This is the replaceable cutting piece of a lathe tool that makes 1.5 mm grooves in steel and parts 16 mm bars, at 0.1 mm a turn and up to 150 m/min under flood coolant.

Take the middle of the working edge as datum, x rearward along the seat and z up from it. The seat falls 3° to the rear. Two 120° ridges with 0.2 mm flat tips hold the piece. Their flanks pass through 0.4 mm either side of centre at z 0.9 above and z −4.1 below. The upper ridge grips from x 8 to 11. A stop leaning 8° would meet z 0 at x 13.8, but it exists only below z −2.6; above it there is 1 mm of free space.

The edge carries 400 N down and 160 N back, and the grip is about 0.8 kN. Groove corners may have a 0.25 mm radius at most. We need 5,000 a year with new tools, and several times that as spares.

Cutting steel at 150 m/min calls for coated tungsten carbide. The free space above the stop has room for a second edge, so both ends are alike and the piece is turned end for end when one wears.

Each edge is 1.5 mm wide with 0.2 mm corners. Behind it the sides taper by 2° for 3 mm and lean in 1.5° downward, so only the edge touches the groove walls. The end flanks lean 8°; they match the stop and keep 5° of clearance in the tilted seat. The rake face falls 4°, and a wall rising to 0.6 mm above the edge curls the chip.

V grooves 0.8 mm wide, top and bottom, take the ridges on their flanks and resist side force.

The spares justify a pressing die. The blank is pressed upright and sintered with 0.1 mm of stock on the end flanks and on each side of the edges, which makes it 1.7 mm wide. Its sides are straight, so grinding their taper and lean takes more off the neck: 0.2 mm a side at the height of the edge and 0.3 mm at the foot. Flanks and grooves are then ground, and the edges honed before PVD coating.

The model, in CadQuery:

```python
"""Insert."""

from math import radians, tan
import cadquery as cq

insert_length, edge_width, corner_radius = 13.8, 1.5, 0.2
insert_top, insert_bottom = 0.9, -4.1
front_clearance = 8  # 5 degrees are left in the tilted seat
rake_angle, side_clearance, back_taper, neck_length = 4, 1.5, 2, 3
flank_stock = 0.1  # for grinding the flanks and the V grooves
rake_length, ramp_end = 1.3, 4.8
breaker = (1.7, 0.6)  # top of the wall that curls the chip
vee_width, vee_slope = 0.8, 30


def tangent(angle):
    return tan(radians(angle))


def on_vee(y):
    """Height of a V flank over the insert's middle, y from its point."""
    return (insert_top - insert_bottom) / 2 + (abs(y) - vee_width / 2) * tangent(vee_slope)


seat_middle = (insert_top + insert_bottom) / 2


def insert_blank(vee_stock=0):
    """The insert with stock on all its flanks; as it is pressed, the grooves have stock too."""
    end = [(-insert_bottom * tangent(front_clearance) - flank_stock, insert_bottom), (-flank_stock, flank_stock * tangent(rake_angle)),
           (rake_length, -rake_length * tangent(rake_angle)), breaker, (ramp_end, insert_top)]
    # Flank, rake face, chip breaker and ramp at each end
    blank = (
        cq.Workplane("XZ")
        .polyline([(insert_length - x, z) for x, z in end] + end[::-1])
        .close()
        .extrude(edge_width / 2 + flank_stock, both=True)
    )

    # V grooves, top and bottom
    groove = (
        cq.Workplane("YZ", origin=(0, 0, seat_middle))
        .polyline([(y, on_vee(y) + vee_stock) for y in (-vee_width, 0, vee_width)])
        .close()
        .extrude(insert_length)
    )
    return blank.cut(groove).cut(groove.rotate((0, 0, seat_middle), (1, 0, seat_middle), 180))


def insert_plan(z):
    """The insert's outline at height z: it narrows downward, and from each edge back to the neck."""
    front, half = -z * tangent(front_clearance), edge_width / 2 + z * tangent(side_clearance)
    end = [(x, half - x * tangent(back_taper)) for x in (front, neck_length)]
    side = end + [(insert_length - x, y) for x, y in end[::-1]]
    corners = [(x, -y) for x, y in side] + side[::-1]
    plan = cq.Sketch().polygon(corners + corners[:1]).vertices("<X or >X").fillet(corner_radius)
    return plan.moved(cq.Location(cq.Vector(0, 0, z)))


blank, plans = insert_blank(), [insert_plan(z) for z in (insert_bottom - 1, insert_top + 1)]

result = blank.intersect(cq.Workplane("XY").placeSketch(*plans).loft(ruled=True))
```
